Wet fingers set a fishing reel's drag with this knob while a fish is running. It turns a brass nut, whose hexagonal flange is 12 mm across flats and 1.5 mm thick, on an M4 × 0.7 shaft; behind the flange's rear face, the datum, lie a spring 11.5 mm across, a cup with a 15.8 mm flange whose two sprung nubs reach 8.4 mm radius and must click, and a steel ring 17.1 mm across and 0.6 mm thick, 7.2 mm back, that keeps spring and cup in. All of them must stay in the knob when it comes off. The spool leaves a well 19.9 mm across and, from 0.9 mm behind the datum forward, a recess 26 mm across; the spring pushes with up to 190 N, the shaft's tip comes up to 2.4 mm in front of the datum, and 100,000 are needed yearly.

At full load and a friction of 0.15 the thread takes roughly 190 × (0.7 / 2π + 0.15 × 2) = 80 N mm to turn. The spring turns with the knob and rubs on the cup, which stands still, at 4.75 mm radius: another 0.15 × 190 × 4.75 = 135 N mm. A grip bar 23.4 mm long across the front makes these 215 N mm about 9 N at each end, even with wet fingers. The knob is moulded in black ABS.

The disc is 25.4 mm across, 0.3 mm clear of the recess all round. A skirt up to 19.3 mm across reaches into the well. The nut's flange sits in a hexagonal pocket 12.1 mm across flats, and the spring pushes it home. A hole in front of it leaves room for the shaft's tip.

Nothing is screwed or glued. A rim inside is rolled hot over the nut, leaving 11.8 mm for the spring to pass, and the skirt's end is rolled over the ring.

Between them the skirt has 36 flutes, so the nubs click every 10 degrees. One step moves the nut 0.02 mm, fine enough for small corrections.

The part in CadQuery (millimetres):

```python
"""Drag knob.

x runs along the shaft toward the reel's tail; the datum, the rear face of the nut's flange, is at x = -71.3 (DRAG_NUT_X)."""

from math import cos, dist, pi, radians, sin, sqrt, tan
import cadquery as cq

KNOB_POSE = 14
KNOB_R, KNOB_BACK, KNOB_FACE, KNOB_FRONT = 12.7, -72, -73.8, -78.6
GRIP, GRIP_HUB = [(-11.7, -3.4), (0, -2.2), (11.7, -3.4), (11.7, 3.4), (0, 2.2), (-11.7, 3.4)], 11.4
WELL_FLOOR = -54.3
FELT_T = 0.8
WASHER_T = 0.8
PLATE_T = 1
STACK = [WELL_FLOOR - k * (FELT_T + WASHER_T) for k in range(4)]
DRAG_SLACK = 12.6
DRAG_FITTED = 11.2
DRAG_TIGHT = 10.4
DRAG_NUT_AF = 12
DRAG_FLANGE = 1.5
DRAG_BARREL = 4
DRAG_NUT_X = STACK[3] - PLATE_T - DRAG_FITTED
RIM_R, RIM_ROLLED, RIM_T = 8.15, 5.9, 1
PLATE_H = PLATE_T + DRAG_TIGHT - DRAG_BARREL
KNOB_SKIRT_R, LIP_BORE, LIP_ROLLED, LIP_T, RING_T = 9.55, 8.6, 7.9, 0.8, 0.6
RING_X = STACK[3] - PLATE_H + PLATE_T + DRAG_SLACK - DRAG_FITTED
FLUTES = 36
FLUTE_R = 8.55
FLUTES_X = -68.5


def across(x):
    """Sketch plane for y, z; it faces the tail."""
    return cq.Workplane("YZ", origin=(x, 0, 0))


def polar(r, angle):
    return r * cos(radians(angle)), r * sin(radians(angle))


def hexagon(af):
    return [polar(af / sqrt(3), 60 * k) for k in range(6)]


def spin(profile, corner, r):
    """Revolves a profile of (along, radius) points about the x axis, with one corner rounded."""
    sketch = (
        cq.Sketch()
        .polygon(profile + profile[:1])
        .vertices(cq.selectors.NearestToPointSelector((*corner, 0)))
        .fillet(r)
        .reset()
    )
    return cq.Workplane("XY").placeSketch(sketch).revolve(360, (0, 0, 0), (1, 0, 0))


# the grip with its hub, under a domed front
grip = cq.Sketch().polygon(GRIP + GRIP[:1]).vertices("<X or >X").fillet(1.5).reset()
hub = across(KNOB_FACE + 0.5).circle(GRIP_HUB / 2).extrude(-6, taper=4)
dome = spin(
    [(KNOB_BACK, 0), (KNOB_BACK, 14), (KNOB_FRONT + 2.2, 12.5), (KNOB_FRONT, 5), (KNOB_FRONT, 0)],
    (KNOB_FRONT, 5), 20,
)
knob = (
    across(KNOB_FACE + 0.5)
    .placeSketch(grip)
    .extrude(-6, taper=4)
    .union(hub)
    .edges()
    .filter(lambda e: e.BoundingBox().xlen > 5 and abs(e.Center().y) < 7)
    .fillet(1.5)
    .intersect(dome)
    .edges()
    .filter(lambda e: e.BoundingBox().xmax < KNOB_FACE - 1)
    .fillet(0.8)
)

# the skirt, whose rim and lip are rolled hot over nut and ring, its flutes, the nut's pocket and the coring
rim_end = DRAG_NUT_X + RIM_T
lip_end = RING_X + RING_T + LIP_T
skirt = spin(
    [
        (KNOB_FACE, 0), (KNOB_FACE, KNOB_R - 0.1), (KNOB_BACK, KNOB_R), (KNOB_BACK, KNOB_SKIRT_R + 0.1),
        (lip_end, KNOB_SKIRT_R - 0.01), (lip_end, LIP_ROLLED + 0.03),
        (RING_X + RING_T, LIP_ROLLED), (RING_X + RING_T, LIP_BORE), (RING_X, LIP_BORE), (RING_X, RIM_R),
        (rim_end, RIM_R - 0.08), (rim_end, RIM_ROLLED + 0.03), (DRAG_NUT_X, RIM_ROLLED), (DRAG_NUT_X, 0),
    ],
    (KNOB_FACE, KNOB_R - 0.1), 0.8,
)

# every side of the star is equally far from the axis, so its draft is a plain scaling
star = [polar(RIM_R + 0.02 if k % 2 else FLUTE_R, 180 * k / FLUTES - KNOB_POSE) for k in range(2 * FLUTES)]
side_r = FLUTE_R * (RIM_R + 0.02) * sin(pi / FLUTES) / dist(star[0], star[1])
scale = 1 - (RING_X - FLUTES_X) * tan(radians(0.55)) / side_r
flutes = (
    across(RING_X)
    .polyline(star)
    .close()
    .workplane(offset=FLUTES_X - RING_X)
    .polyline([(u * scale, v * scale) for u, v in star])
    .close()
    .loft(ruled=True)
)

pocket = across(DRAG_NUT_X).polyline(hexagon(DRAG_NUT_AF + 0.1)).close().extrude(-DRAG_FLANGE)
core = across(DRAG_NUT_X).circle(7.4 / 2).extrude(KNOB_FRONT + 1.4 - DRAG_NUT_X, taper=2)
slot = across(DRAG_NUT_X - DRAG_FLANGE).rect(12.2, 2.4).extrude(-3, taper=2)

result = knob.union(skirt).cut(flutes).cut(pocket).cut(core).cut(slot)
```
